A long lead screw ends inside a hollow rod, and its free end would whip and rattle without support. Design the bearing that keeps it central.

On the screw's end is a steel barrel, 9.5 mm in diameter and 8.4 mm long, between a 12.4 mm flange at the rear and a 12 mm washer in front. The rod's bore is 13 mm, anodised aluminium. The screw turns at up to 100 rpm while the rod, which doesn't turn, slides 500 mm over it at 5 mm/s. End-stop loads pass through the barrel, so this part sees only light side load. It is greased once for life and works from -20 to +65 °C. Quantity is 20,000 a year.

Acetal slides well on both steel and anodised aluminium with little grease, so a plain moulded sleeve is enough. It can turn on the barrel or in the rod, whichever drags less.

It is 8 mm long in an 8.4 mm space, so an end-stop blow never squeezes it, and flange and washer keep it captive. The outside is 12.75 mm at the rear, tapering to about 12.6 for the mould, which leaves 0.25 mm in the 13 mm bore. The hole tapers from 9.8 to about 9.6 mm and leaves at least 0.13 mm on the barrel. At 65 °C the sleeve grows by about 0.06 mm in diameter and stays free. The front edge has a 0.4 mm chamfer to enter the rod.

The part in FreeCAD (millimetres):

```python
"""Tip guide. Keeps the screw's free end in the middle of the rod"""

from math import radians, tan

import FreeCAD as App
import Part
from FreeCAD import Vector

GUIDE_D, GUIDE_BORE, GUIDE_L = 12.75, 9.8, 8


def drafted_pin(diameter, start, end, draft):
    """A boss or a cored hole that has this diameter at start and narrows toward end."""
    length = end - start
    return Part.makeCone(diameter / 2, diameter / 2 - length * tan(radians(draft)), length, Vector(0, 0, start))


guide = drafted_pin(GUIDE_D, 0, GUIDE_L, 0.6)
top_edge = [e for e in guide.Edges if e.CenterOfMass.z > GUIDE_L - 0.01]
guide = guide.makeChamfer(0.4, top_edge)
guide = guide.cut(drafted_pin(GUIDE_BORE, 0, GUIDE_L, 0.6))

result = guide
Part.show(result)
```
